- 10,000 a year, for the upper skin of a quadcopter's frame. It closes over four arm roots and carries the electronics and the tail.
- Positions in mm from the middle of the frame, x toward the tail.
- M3 screws from below must find a thread here, with no spanner above: (-19, ±28), (20.5, ±26) and a 30.5 square about the middle.
- M3 screws from above, likewise: a 30.5 square about x = 66, for a video transmitter 37 x 30 that needs air beneath it.
- Standoffs, 5.5 across, on top at (-34, ±28), (33, ±26) and (96, ±16.5), each screwed from below through this part.
- A capacitor, 10 across, lies along x on the centreline and is strapped down at x = 33. The strap also takes the pull on the battery leads.
- A receiver, 11 x 18, is stuck on at x = 90.5.
- A 22 mm opening at the middle stays clear.
- Load: each motor lifts 38 N up to 181 mm outboard of the standoffs, pressing the arms up against this part.

Twelve threads are needed in thin sheet, so I use M3 self-clinching nuts: eight pressed in from above and four from below. They must be of the hard grade, for sheet to 90 HRB: 7075-T6 is about 87, and common steel nuts clinch only in sheet to about 80. Each keeps a 4.8 mm radius of metal round its centre.

The sheet is aluminium 7075-T6, blanked in a die, tumbled and anodised. The nuts' 4.2 mm seats are drilled in a jig, because a punched hole widens toward the die and a nut entering from that face would sit loose.

The arms push up on this plate's edges, so it is 3 mm thick, 3.4 times as stiff in bending as 2 mm. Behind the arms it narrows to the transmitter and the tail standoffs. A 38 x 20.5 mm window lets air to the transmitter's underside. Two 5 x 3 mm slots with a 6 mm web between them take a cable tie over the capacitor.

The part in build123d (millimetres):

```python
"""Tail plate."""

import math
from build123d import *

SIDES = (-1, 1)  # left, right
DECK_T = 3
FRONT_POST = (-34, 28)
REAR_POST = (33, 26)
TAIL_POST = (96, 16.5)
FRONT_BOLT = (-19, 28)
REAR_BOLT = (20.5, 26)
STACK = 30.5  # the standard 30.5 mm square of flight boards
VTX_X = 66
M3_HOLE = 3.2
PRESS_HOLE = 4.2  # M3 self-clinching nut
BOSS_R = 4.8  # the least edge round such a nut
END_R = 4.2
WAIST = [(*REAR_POST, BOSS_R), (*REAR_BOLT, BOSS_R), (1, 40, -16), (*FRONT_BOLT, BOSS_R), (*FRONT_POST, BOSS_R)]
TAIL_OUTLINE = [
    (112, 0, -17), (*TAIL_POST, END_R), (88.5, 20, -3), (VTX_X + STACK / 2, STACK / 2, BOSS_R), (74.5, 20.5, -3),
    (57.5, 20.5, -3), (VTX_X - STACK / 2, STACK / 2, BOSS_R), (43.5, 23.5, -5), *WAIST, (-60, 0, -28)]
STACK_WINDOW = 22  # the opening kept clear at the middle
VTX_WINDOW = (38, 20.5, 4)  # length, width, corner; under the transmitter
TIE_X, TIE_WEB, TIE_SLOT = 33, 6, (5, 3)  # two slots for the cable tie


def both(*places):
    """Each place on the left and on the right."""
    return [(x, side * y) for x, y in places for side in SIDES]


def square(x, size):
    return both((x - size / 2, size / 2), (x + size / 2, size / 2))


def mirrored(half):
    return half + [(x, -y, r) for x, y, r in reversed(half) if y]


def taut(circles):
    """The face inside a line drawn counter-clockwise round the circles."""
    pairs = list(zip(circles, circles[1:] + circles[:1]))
    ways = [math.atan2(b[1] - a[1], b[0] - a[0]) + math.asin((a[2] - b[2]) / math.dist(a[:2], b[:2])) for a, b in pairs]
    touch = lambda c, way: (c[0] + c[2] * math.sin(way), c[1] - c[2] * math.cos(way))
    edges = []
    for (a, b), before, way in zip(pairs, ways[-1:] + ways, ways):
        hand = math.copysign(1, a[2])
        wrap = hand * (hand * (way - before) % math.tau)
        edges.append(Edge.make_three_point_arc(touch(a, before), touch(a, before + wrap / 2), touch(a, way)))
        edges.append(Edge.make_line(touch(a, way), touch(b, way)))
    return Face(Wire(edges))


PRESS_NUTS = [*both(FRONT_BOLT, REAR_BOLT), *square(0, STACK)]

with BuildPart() as plate:
    with BuildSketch():
        add(taut(mirrored(TAIL_OUTLINE)))
        Circle(STACK_WINDOW / 2, mode=Mode.SUBTRACT)
        with Locations(*both((TIE_X, (TIE_WEB + TIE_SLOT[1]) / 2))):
            SlotOverall(*TIE_SLOT, mode=Mode.SUBTRACT)
        with Locations(*both(FRONT_POST, REAR_POST, TAIL_POST)):
            Circle(M3_HOLE / 2, mode=Mode.SUBTRACT)
        with Locations((VTX_X, 0)):
            RectangleRounded(*VTX_WINDOW, mode=Mode.SUBTRACT)
        with Locations(*PRESS_NUTS, *square(VTX_X, STACK)):
            Circle(PRESS_HOLE / 2, mode=Mode.SUBTRACT)
    extrude(amount=DECK_T)

result = plate.part
```
